A robot's upper arm is a light tube that must be joined to the shoulder's casting. This part makes that joint. Datum: the casting's end face, z along the tube.

- Casting: 138 mm outside, with a socket 124 mm across and 20 mm deep (to z −20). It has 24 radial holes for countersunk M5 × 14 screws at z −8, evenly spaced from 7.5°.
- Tube: starts at z 140, about 132 mm outside, with a 122 mm bore 31 mm deep.
- The outside is visible and must run smoothly from casting to tube. A fabric sleeve covers z 110 to 190.
- An 8 mm wire bundle passes through.
- Load: 738 N·m of bending, either way, for the arm's life.
- 400 a year.

Bending of 738 N·m must pass from screws to tube. I turn the part from 6061-T6 and bond it into the tube, since the tube, 132 mm across, can't enter the 124 mm socket itself.

The pilot is 121.8 mm across and 30 mm long, with 0.1 mm a side for epoxy. The bond's shear is about 738,000 / (π × 60.9²) / 29 = 2.2 MPa. The pilot's wall, 3.9 mm, is the weakest section, at 18 MPa.

At the other end the spigot has 8 mm of wall for the 24 threads. The worst screw must pass about 2 × 738 / (24 × 0.062) = 990 N by friction.

Outside, a 138 mm collar runs to z 20, then a curve meets the tube. The seam at z 140 lies under the sleeve. The bore keeps 114 mm over most of its length, which leaves the middle heavier than strength asks.

CAD program (CadQuery, mm):

```python
"""Upper arm root flange."""

import cadquery as cq

UPPER_ARM = 862
SHOULDER_REACH, ELBOW_REACH = 113, 96  # own axis to the port's face
PORT_WALL = 7
WIDE_PLAY = 0.06  # a side, off pilots

PORT_R, PORT_DEPTH = 69, 20
SCREW, SCREW_COUNT = 5, 24
SCREW_ROW = 8  # the screws from its face
PORT_BORE = PORT_R - PORT_WALL
SPIGOT = PORT_BORE - WIDE_PLAY

TUBE_COLLAR = 20  # each end is cylindrical up to a crease, where the waist starts
TUBE_END_WALL = 8  # takes the radial threads
TUBE_LAP, LAP_WALL, BOND_GAP, BORED = 30, 4, 0.1, 150
UPPER_L = UPPER_ARM - SHOULDER_REACH - ELBOW_REACH
WAIST = ((0.3, 65), (0.7, 65))  # (place along it, radius)
SEAT_Z, SEAT_R = 140, 61  # a tube's end: its place, its seat's radius


def turned(points):
    """A round piece from its half section, revolved about z."""
    return cq.Workplane("XZ").polyline(points).close().revolve(360, (0, 0, 0), (0, 1, 0))


def tube_line():
    return [(PORT_R, TUBE_COLLAR), *[(r, at * UPPER_L) for at, r in WAIST], (PORT_R, UPPER_L - TUBE_COLLAR)]


def tube_body():
    """The link's outside, with a spigot at its first end."""
    low, flank = 1 - PORT_DEPTH, tube_line()
    return (
        cq.Workplane("XZ")
        .spline(flank)
        .polyline([flank[-1], (0, flank[-1][1]), (0, low), (SPIGOT - 0.4, low), (SPIGOT, low + 0.4),
                   (SPIGOT, 0), (PORT_R, 0), flank[0]])
        .wire()
        .revolve(360, (0, 0, 0), (0, 1, 0))
    )


def flange_pilot():
    """From the seam to the tip of the pilot that is bonded into the tube."""
    r = SEAT_R - BOND_GAP
    return [(r, SEAT_Z), (r, SEAT_Z + TUBE_LAP - 1), (r - 0.5, SEAT_Z + TUBE_LAP)]


def flange_bore():
    """From the pilot's tip to the spigot's, where the wall is thick."""
    wide, narrow, tip = SEAT_R - LAP_WALL, PORT_BORE - TUBE_END_WALL, SEAT_Z + TUBE_LAP
    ledge = tip - min(tip, BORED)
    return [(wide, tip), (wide, ledge + wide - narrow), (narrow, ledge), (narrow, 1 - PORT_DEPTH)]


def flange_holes():
    hole = cq.Solid.makeCylinder(SCREW / 2, TUBE_END_WALL + 0.5, cq.Vector(0, 0, 0), cq.Vector(-1, 0, 0))
    return (
        cq.Workplane("XY", origin=(0, 0, -SCREW_ROW))
        .polarArray(PORT_BORE, 180 / SCREW_COUNT, 360, SCREW_COUNT)
        .eachpoint(lambda place: hole.moved(place), True)
    )


pilot, bore = flange_pilot(), flange_bore()
beyond_seam = cq.Workplane("XY", origin=(0, 0, SEAT_Z)).circle(2 * PORT_R).extrude(UPPER_L)

result = (
    tube_body()
    .cut(beyond_seam)
    .union(turned([(0, pilot[0][1]), *pilot, (0, pilot[-1][1])]))
    .cut(turned([(0, bore[0][1]), *bore, (0, bore[-1][1])]))
    .cut(flange_holes())
)
```
